- Top cover of a bench sonicator's mains generator. It also holds the ultrasonic converter and the touch screen.
- Datum: bottom rim, centreline, front face.
- Below: a steel cabinet 320 mm square with 11 mm corners, then a set-back band, 309 mm square, whose 312.4 mm square lip stands 4.5 mm up inside the cover.
- Four pillars at ±142 across, 60 and 280 back; tops 104 up, each with 6 mm of M4 thread.
- Converter: a 75 mm can of 14 N, lifted out by hand, axis 135 back. Its base stands on a 2 mm pad, 89 up. A vibrating core hangs out of it, 44 mm across just below the pad and thinner further down; it must touch nothing.
- A tube of 57 mm bore, on that axis, ends 84 up and can carry load.
- Screen: glass 86 × 48, with a 116 × 62 × 0.5 film around it, read by someone standing. A steel bracket carries it from behind; the bracket's flat top is 103 up and takes four 2.9 mm tapping screws from below, at 25 and 95 right of the centreline, 63 and 81 back.
- Rear panel: sheet 1.2 thick, outer face 310 back, top edge 107 up, pushed and pulled by plugs. Its sockets and vents lie within ±118 across and up to 91.
- Flame class V-0; 1,500 a year.

Collar, sloped screen face, bosses and ribs would be many pieces in sheet metal. At 1,500 a year one injection mould pays, in ABS V0 with 3 mm walls and 1° of draft.

The collar is 29 mm deep and opens from 75.4 to 76 mm, so the can drops in and stands upright with 27 mm held. The hole in its floor is 50 mm, 3 mm clear of the vibrating core all round. A tapered spigot below enters the tube, and the collar's floor rests on the tube's end, so the converter's weight doesn't hang from the roof.

The screen face slopes 55° from the bench toward the user. A 0.6 mm recess sinks the film's edge, so that it doesn't peel.

The pillars are long, so the bosses need to be only 9 mm high, with 5 mm holes for melted-in M4 inserts. Three ribs under the roof have funnel-shaped slots that catch the panel's top edge as the cover comes down. The rear opening is 250 × 98 mm.

CAD program (CadQuery, mm):

```python
"""Head."""

from math import cos, radians, sin, tan
import cadquery as cq

WIDTH, DEPTH, HEIGHT = 320, 320, 525
SHEET = 1.2
ROLL_R = 10
CORNER_R = ROLL_R + SHEET
DECK_Z = 390
HEAD_Z = 409
AXIS_Y = 135
WALL = 3
ROOF_R = 4
DRAFT = 1  # the moulded sides lean in
HEAD_H, BAND_H = HEIGHT - HEAD_Z, HEAD_Z - DECK_Z
SLOPE, BROW_Z, FACET_Z, FACET_W, FACET_FLARE, SCREEN_X = 55, 82, 58, 130, 38, 60
OVERLAY = (116, 62)
GLASS = (86, 48)
RECESS = 0.6
WELL_DEEP = 29
WELL_HOLE = 50
SPIGOT_L = 8
GUIDE_BORE = 57
NOTCH_W, NOTCH_H = 250, 98
FORK_XS, FORK_Z = (-90, 0, 90), NOTCH_H + 1
PILLARS, PILLAR_L = [(x, y) for x in (-142, 142) for y in (60, 280)], 120
BRACKET_Z, BRACKET_HOLES = HEAD_H - 13, [(SCREEN_X + x, y) for y in (81, 63) for x in (-35, 35)]
CAN_D = 75
PANEL_Y = 310
LEAN = tan(radians(DRAFT))
SLOPE_NORMAL = (0, -sin(radians(SLOPE)), cos(radians(SLOPE)))
FACET_RISE = (HEAD_H - FACET_Z) / 2
BROW = cq.Plane((0, BROW_Z * LEAN, BROW_Z), (1, 0, 0), SLOPE_NORMAL)
FACET = cq.Plane(
    (SCREEN_X, FACET_Z * LEAN + FACET_RISE / tan(radians(SLOPE)), FACET_Z + FACET_RISE), (1, 0, 0), SLOPE_NORMAL
)
PANE = cq.Plane(FACET.toWorldCoords((0, 0, -RECESS)), (1, 0, 0), SLOPE_NORMAL)


def barrel(d, z0, z1, at=((0, 0),)):
    return cq.Workplane("XY", origin=(0, 0, z0)).pushPoints(at).circle(d / 2).extrude(z1 - z0)


def cone(d0, d1, z0, z1, at=((0, 0),)):
    solid = cq.Solid.makeCone(d0 / 2, d1 / 2, z1 - z0)
    return cq.Workplane("XY", origin=(0, 0, z0)).pushPoints(at).eachpoint(lambda loc: solid.moved(loc))


def rounded(width, height, r):
    return cq.Sketch().rect(width, height).vertices().fillet(r)


def head_form(inset):
    """The head as a solid, that far under its skin."""
    body = (
        cq.Workplane("XY", origin=(0, DEPTH / 2, 0))
        .placeSketch(rounded(WIDTH - 2 * inset, DEPTH - 2 * inset, CORNER_R - inset))
        .extrude(HEAD_H - inset, taper=DRAFT)
        .faces(">Z")
        .edges()
        .fillet(ROOF_R - inset)
    )
    body = body.cut(cq.Workplane(BROW).workplane(offset=-inset).rect(2 * WIDTH, 2 * DEPTH).extrude(HEAD_H))
    if not inset:
        body = body.faces(cq.selectors.ParallelDirSelector(cq.Vector(*SLOPE_NORMAL))).edges().fillet(2)
    facet = (
        cq.Workplane("XY", origin=(0, 0, -inset))
        .rect(FACET_W + inset, 2 * HEAD_H)
        .extrude(20, taper=-FACET_FLARE)
    )
    return body.cut(cq.Workplane(obj=facet.val().moved(cq.Location(FACET))))


def head_notch():
    """The opening at the back for the socket panel."""
    outline = cq.Sketch().trapezoid(NOTCH_W, NOTCH_H, 87).vertices(">Y").fillet(6)
    return cq.Workplane("XZ", origin=(0, DEPTH, NOTCH_H / 2)).placeSketch(outline).extrude(10)


def fork():
    """A rib under the roof that takes the socket panel's top edge, against the push and pull of plugs"""
    roof = HEAD_H - WALL
    rib = (
        cq.Workplane("XY")
        .rect(2, 17)
        .extrude(roof - FORK_Z, taper=DRAFT)
        .rotate((0, 0, 0), (1, 0, 0), 180)
        .translate((0, PANEL_Y - 2, roof))
    )
    slot = (
        cq.Workplane("YZ", origin=(0, PANEL_Y - SHEET / 2, FORK_Z))
        .polyline([(-3.5, 0), (3.5, 0), (1, 6), (0.8, 10), (-0.8, 10), (-1, 6)])
        .close()
        .extrude(2, both=True)
    )
    return rib.cut(slot)


roof, well, axis = HEAD_H - WALL, HEAD_H - WELL_DEEP, [(0, AXIS_Y)]
boss, spigot = WALL + PILLAR_L - BAND_H, GUIDE_BORE - 0.4
head = (
    head_form(0)
    .cut(head_form(WALL))
    .cut(head_notch())
    .union(cone(CAN_D + 2 * WALL + 0.4, CAN_D + 2 * WALL + 1, well - WALL, roof, axis))  # the converter's collar
    .union(cone(spigot - 3, spigot, well - WALL - SPIGOT_L, well - WALL, axis))
    .cut(cone(CAN_D + 0.4, CAN_D + 1, well, HEAD_H, axis))
    .cut(cone(WELL_HOLE + 0.5, WELL_HOLE, well - WALL - SPIGOT_L, well, axis))
    .union(cone(9.6, 10, boss, roof, PILLARS))
    .cut(barrel(5, boss, roof, PILLARS))
)
for x in FORK_XS:
    head = head.union(fork().translate((x, 0, 0)))
head = head.union(cone(6, 6.4, BRACKET_Z, roof, BRACKET_HOLES)).cut(cone(2.4, 2.2, BRACKET_Z, roof, BRACKET_HOLES))

# recess for the overlay
recess = (
    cq.Workplane("XY")
    .placeSketch(rounded(OVERLAY[0] + 0.6, OVERLAY[1] + 0.6, 5.3))
    .extrude(2 * RECESS, taper=-SLOPE - 3)
)
head = head.cut(cq.Workplane(obj=recess.val().moved(cq.Location(PANE))))
head = head.cut(cq.Workplane(FACET).rect(GLASS[0] + 1, GLASS[1] + 1).extrude(-WALL))

result = head
```
